This wheel has to turn round a fixed post, with its teeth low down and its pinion above the post.

Take the underside of the teeth as datum, on the wheel's axis. The post is 8 mm across; the bush on it ends at 4.5. Above that, the wheel is fixed to a nine-tooth pinion, module 0.4, shifted +0.5, whose teeth are turned down to 4.015 mm between 4.5 and 6.3.

The driving pinion has 12 teeth, module 0.3, 20°, shifted +0.5. It lies 9 mm away, with its teeth from -0.3 to 1.8, and turns four times as fast. On that same axis another pinion, 6.4 mm across, runs from 1.9 to 6.8. A further wheel passes overhead at 6.8.

Torque is 0.32 N·m either way when stalled, and speed 1,150 rpm when unloaded, in grease. Build rate: 4,000 a year, one per servo.

Low teeth and a high pinion with a post between them make the wheel a bell. Its bore is 8.6, which clears the post by 0.3 all round. Its outside is 10.6, which leaves a 1 mm wall and keeps 0.5 from the 6.4 mm pinion beside it.

The 48 teeth are 1.6 wide and carry 44 N (0.32 / 0.0072), a modest load. I use 42CrMo4, hardened through, because wall, web and teeth are all thin. The bell is turned inside and out, broached, and then hobbed on the broached hole, so that the teeth run true to the pinion.

The web is 1.7 thick and starts 0.1 above the bush, so the pinion and not the wheel takes the thrust. Its hole has the pinion's own tooth outline. It presses by 0.015 on the round tips alone, and the flanks carry the torque.

The model, in CadQuery:

```python
"""Second wheel. A bell that covers the post, with its teeth round the mouth."""

import math
import cadquery as cq

LEAD_IN = 0.2  # chamfer round the bell's closed end


class Mesh:
    """Teeth of each gear, the wheel's width, and what comes off each tooth for backlash."""

    def __init__(self, module, pinion, wheel, width, thinning):
        self.module = module
        self.pinion = pinion
        self.wheel = wheel
        self.width = width
        self.thinning = thinning


MESH_2 = Mesh(0.3, 12, 48, 1.6, 0.015)
MESH_3 = Mesh(0.4, 9, 36, 2.4, 0.01)
PRESSURE_ANGLE, SHIFT, TIP_CUT = 20, 0.5, 0.1  # in modules: pinions are shifted out and their tips shortened, wheels are shifted in
SECOND_SOCKET_D = 4
SECOND_PILOT_D = 3.3
BELL_D, BELL_BORE, BELL_H, BELL_WEB = 10.6, 8.6, 6.3, 1.7


def polar(radius, degrees):
    return radius * math.cos(math.radians(degrees)), radius * math.sin(math.radians(degrees))


def tip_diameter(mesh, pinion):
    return mesh.module * (mesh.pinion + 2 * (1 + SHIFT - TIP_CUT) if pinion else mesh.wheel + 2 * (1 - SHIFT))


def flank(mesh, pinion, steps=4):
    """Radius and half angle of an involute tooth of the mesh's pinion or wheel, from root to tip."""
    module, alpha = mesh.module, math.radians(PRESSURE_ANGLE)
    teeth, shift = (mesh.pinion, SHIFT) if pinion else (mesh.wheel, -SHIFT)
    pitch_r = module * teeth / 2
    base_r = pitch_r * math.cos(alpha)
    root_r = pitch_r + module * (shift - 1.25)
    tip_r = tip_diameter(mesh, pinion) / 2
    at_base = (module * (math.pi / 2 + 2 * shift * math.tan(alpha)) - mesh.thinning) / (2 * pitch_r) + math.tan(alpha) - alpha
    first, last = (math.sqrt(max((r / base_r) ** 2 - 1, 0)) for r in (root_r, tip_r))
    rolls = [math.sqrt(first**2 + (last**2 - first**2) * k / steps) for k in range(steps + 1)]
    points = [(base_r * math.hypot(1, t), math.degrees(at_base - t + math.atan(t))) for t in rolls]
    return [(root_r, points[0][1]), *points[1:]]


def toothed(side, teeth):
    """A gear's outline from one flank, with a tooth on +x."""
    (root_r, root_half), (tip_r, _) = side[0], side[-1]
    step = 360 / teeth
    outline = cq.Workplane("XY").moveTo(*polar(root_r, -root_half))
    for k in range(teeth):
        mid = 360 * k / teeth
        rising = [polar(r, mid - half) for r, half in side]
        falling = [polar(r, mid + half) for r, half in reversed(side)]
        outline = (
            outline.spline(rising[1:], includeCurrent=True)
            .threePointArc(polar(tip_r, mid), falling[0])
            .spline(falling[1:], includeCurrent=True)
            .threePointArc(polar(root_r, mid + step / 2), polar(root_r, mid + step - root_half))
        )
    return outline.close()


def pinion_outline(mesh):
    return toothed(flank(mesh, True), mesh.pinion)


def wheel_outline(mesh):
    return toothed(flank(mesh, False), mesh.wheel)


def stub_socket(mesh, pilot_d, socket_d, depth):
    """The broached hole that takes the turned-down teeth of a pinion: it has their flanks, and presses on their round tips alone."""
    return (
        pinion_outline(mesh)
        .extrude(depth)
        .intersect(cq.Workplane("XY").circle(socket_d / 2).extrude(depth))
        .union(cq.Workplane("XY").circle(pilot_d / 2).extrude(depth))
    )


bell = cq.Workplane("XY").circle(BELL_D / 2).extrude(BELL_H).faces(">Z").edges().chamfer(LEAD_IN)

result = (
    wheel_outline(MESH_2)
    .extrude(MESH_2.width)
    .union(bell)
    .cut(cq.Workplane("XY").circle(BELL_BORE / 2).extrude(BELL_H - BELL_WEB))
    .cut(stub_socket(MESH_3, SECOND_PILOT_D, SECOND_SOCKET_D, BELL_H))
)
```
